The head of a toy swan is carried by a linkage that a servo swings. This part is the pivot between neck and head.

- It is held at each end by a clamp block that grips a 1.6 mm sheet with two 2.1 mm pegs, 8 mm apart. Beyond the pegs the sheet may run at most 3.25 mm into the block. On the other side the block ends 3.3 mm from them at the sheet; the foot of the neck's block, and a block at each of four other joints, reach 3.7 mm.
- From the middle of the neck's pegs, the head's pegs lie 13.1 mm on and 8.8 mm down, with the sheet turned down by 53 degrees. As the head bows, the angle closes to about 35 degrees.
- It passes up to 7 N when the servo stalls.
- Four other joints of the robot are nearly straight or twisted. The same part should serve them too.
- Children fit it by hand.
- 10,000 a year for this joint.

A pinned hinge would need bearings and would fit only this joint. A soft strip that bends can serve all five, so I mould it flat in TPU of about 60 Shore A and let the blocks bend it on fitting. It appears here as it then stands.

Each end is a tab like the sheet that the blocks expect: 14 mm wide, 1.6 thick, with two 2.3 mm holes and 3 mm beyond them. A flange 6.4 mm high starts 3.8 mm from the holes, just clear of the block's end, and limits how far the tab can slip in.

Between the flanges the link narrows to a thin waist. The tabs are thinner still, but the blocks grip them almost up to the flanges, so most of the bend settles at the waist and not at the holes. Flat, the peg lines are 16 mm apart. At 53 degrees the blocks hold them 15.8 mm apart in a straight line, which stretches the waist to about 13 × 2 mm. Over that section 7 N is 0.27 N/mm². The smallest section lies across a tab's two holes: (14 − 2 × 2.3) × 1.6 = 15 mm², where 7 N is 0.47 N/mm² on average. The pull of the stretched waist comes on top, here and at the waist.

The part in CadQuery (millimetres):

```python
"""Nape link."""

import cadquery as cq

GRID = 4
FRAME_T = 1.6
FRAME_HOLE = 2.3
FRAME_EDGE = 3  # last hole to edge
FACE = FRAME_T / 2
CAP_OUT = 3.2  # frame's middle to the cap's outside
CORNER, BEND, STRAIGHT = "corner", "bend", "straight"
TURN = {CORNER: 90, BEND: 45, STRAIGHT: 0}
PEG_AT = {CORNER: 5.6, BEND: 5, STRAIGHT: 5}  # from the point where the frames' middles meet
LINK_W = 14
LINK_HALF = 8  # holes to waist
LINK_FLANGE_AT, LINK_FLANGE_T, LINK_FLANGE_H = 3.8, 0.8, 6.4
NAPE_WAIST = (13, 2)
BASE_ROWS = 12
BASE_FRONT_ROW = -71
BASE_Y = BASE_FRONT_ROW + (BASE_ROWS - 1) * GRID
BASE_Z = CAP_OUT + 2 * PEG_AT[CORNER] + 2 * GRID  # the toes stand on the floor
NECK_Y, NECK_Z = -51, 54
NECK_LEAN, CHEST_LEAN = 19, 5.4
STAY_X = 5 * GRID + PEG_AT[CORNER]


def pos(x, y, z):
    return cq.Location((x, y, z))


def rot(x, y, z):
    """A turn about one of the axes."""
    return cq.Location((0, 0, 0), (x, y, z))


ABOUT = rot(0, 0, 180)


def clamp(at, kind, flip=False):
    """Gives the row on the other side of a block that is set on a row, its cap on +Z (flip: on -Z)."""
    turn = TURN[kind] * (-1 if flip else 1)
    return at * pos(PEG_AT[kind], 0, 0) * rot(0, turn, 0) * pos(PEG_AT[kind], 0, 0)


def step(at, ahead, aside=0, turn=0):
    """So many grid steps on, then turned in the frame's plane."""
    return at * pos(ahead * GRID, aside * GRID, 0) * rot(0, 0, turn)


def flex(at, droop):
    """The row at the far end of a flexible frame."""
    half = pos(LINK_HALF, 0, 0)
    return at * half * rot(0, droop, 0) * half


base = pos(0, BASE_Y, BASE_Z) * rot(0, 0, -90)
base_front = step(base, BASE_ROWS - 1)
foot_row = clamp(base_front, CORNER, flip=True)
chest_row = flex(foot_row, -CHEST_LEAN)
chest = step(clamp(chest_row, STRAIGHT, flip=True), 5)
throat_row = clamp(step(chest, 5), STRAIGHT, flip=True)
chin_row = flex(throat_row, -CHEST_LEAN)
jaw = step(clamp(chin_row, CORNER), 2)
crown = jaw * pos(0, 0, 2 * (PEG_AT[CORNER] + GRID))
poll_row = clamp(step(crown, -4, 0, 180), STRAIGHT)
neck = pos(0, NECK_Y, NECK_Z) * rot(-NECK_LEAN, 0, 0)
stay = neck * rot(0, 0, 180) * pos(-STAY_X, 0, 2 * GRID) * rot(0, -90, 0)
shoulder = step(clamp(step(stay, 3), CORNER), 5)
spine = step(clamp(step(shoulder, 0, 1, 90), CORNER, flip=True), 5)
nape_row = clamp(step(spine, 5), BEND)


def waist_place(near, far):
    a, b = cq.Plane(near * pos(LINK_HALF - 1, 0, 0)), cq.Plane(far * pos(1 - LINK_HALF, 0, 0))
    along, up = (a.xDir + b.xDir).normalized(), a.zDir + b.zDir
    return cq.Location(cq.Plane((a.origin + b.origin) * 0.5, along, up - along * up.dot(along)))


def outline(place, width, height):
    """A rectangle across the link, in the place's YZ plane."""
    corners = ((-1, -1), (1, -1), (1, 1), (-1, 1))
    points = [(place * pos(0, y * width / 2, z * height / 2)).toTuple()[0] for y, z in corners]
    return cq.Wire.makePolygon(points, close=True)


def link(far, waist):
    """Its first holes lie at the origin, and its others on the row far."""
    ends, inner = (cq.Location(), far * ABOUT), LINK_FLANGE_AT + LINK_FLANGE_T
    middle = waist_place(cq.Location(), far)
    part = cq.Workplane()
    for end, way in zip(ends, (1, -1)):
        plate = (
            cq.Workplane(cq.Plane(end))
            .moveTo((LINK_FLANGE_AT - FRAME_EDGE) / 2, 0)
            .rect(LINK_FLANGE_AT + FRAME_EDGE, LINK_W)
            .pushPoints([(0, -GRID), (0, GRID)])
            .circle(FRAME_HOLE / 2)
            .extrude(FACE, both=True)
        )
        flange = cq.Workplane(cq.Plane(end * pos(inner - LINK_FLANGE_T / 2, 0, 0))).box(
            LINK_FLANGE_T, LINK_W, LINK_FLANGE_H
        )
        web = cq.Solid.makeLoft(
            [outline(end * pos(inner, 0, 0), way * LINK_W, LINK_FLANGE_H), outline(middle, *waist)], True
        )
        half = plate.union(flange).union(cq.Workplane(obj=web))
        part = half if way == 1 else part.union(half)
    return part


result = link(nape_row.inverse * poll_row * ABOUT, NAPE_WAIST)
```
